When the vertical arm of our gantry runs too far up, something on the arm must hit a hydraulic absorber on the carriage. Design that striker.

It mounts on a flat steel seat on the arm's back, 54 mm wide and 8 mm thick, which may be tapped. Datum is the striking face, which looks up. The absorber's axis is vertical, on the seat's centre line and 46 mm out from its surface. The absorber has a 14 mm body, which becomes the fixed stop at the end of its 20 mm stroke. A hardened guide ends 7 mm above the datum, and the seat ends 26 mm below it.

The absorber takes 91 J, so expect a mean force of 4.6 kN, downward on the striker. It must come off with hand tools, since the arm is fitted from above without it. Oily surroundings; 60 a year.

The force acts 46 mm from the seat, so tipping decides the shape. I use a T, cut by laser from 25.4 mm S355 plate, which nearly fills the 26 mm available.

The base is 54 mm wide and 12 mm thick. The nose is 20 mm wide and reaches 56 mm, past the absorber's body. At the nose's root the moment is 4.6 kN × 34 mm = 156 N m. With 20 × 25.4 mm of section that gives 73 MPa. Corners of 1.5 mm radius ease the root, and the tip is rounded to 8 mm.

The push tips the stop about its lower edge. The two M8 screws therefore sit high, 7.5 mm below the striking face and 17.9 mm above that edge. Each pulls 4.6 × 46 / 17.9 / 2 = 5.9 kN, well under an M8's preload. At ±18.5 mm they stand clear of the nose, so a key reaches them.

The holes are drilled, and the part is tumbled and blackened.

The part in OpenSCAD (millimetres):

```openscad
// Z stop. The striking face, the datum, lies at z = 25.4 and looks up; z = 0 is the lower face, and y = 0 lies on the seat.

$fn = 96;
eps = 0.01;

T25 = 25.4;
CLEAR_8 = 9;
Z_SEAT_W = 54;
Z_STOP_W = Z_SEAT_W;
Z_STOP_L = 56;
Z_STOP_BASE = 12;
Z_STOP_NOSE = 20;
Z_STOP_SCREWS = [for (x = [-18.5, 18.5]) [x, 7.5]];  // x, and depth below the striking face: close to it, far from the edge on which the stop would tip
NOSE_R = 8;
ROOT_R = 1.5;

module nose() {
    hull() {
        translate([-Z_STOP_NOSE / 2, 0])
            square([Z_STOP_NOSE, Z_STOP_BASE]);
        for (side = [-1, 1])
            translate([side * (Z_STOP_NOSE / 2 - NOSE_R), Z_STOP_L - NOSE_R])
                circle(r = NOSE_R);
    }
}

module profile() {
    // round the inner corners where the nose meets the base
    offset(r = -ROOT_R) offset(delta = ROOT_R) {
        translate([-Z_STOP_W / 2, 0])
            square([Z_STOP_W, Z_STOP_BASE]);
        nose();
    }
}

module drilled(d, depth) {
    for (s = Z_STOP_SCREWS)
        translate([s[0], Z_STOP_BASE + eps, T25 - s[1]])
            rotate([90, 0, 0])
                cylinder(d = d, h = depth + 2 * eps);
}

difference() {
    linear_extrude(height = T25) profile();
    drilled(CLEAR_8, Z_STOP_BASE);
}
```
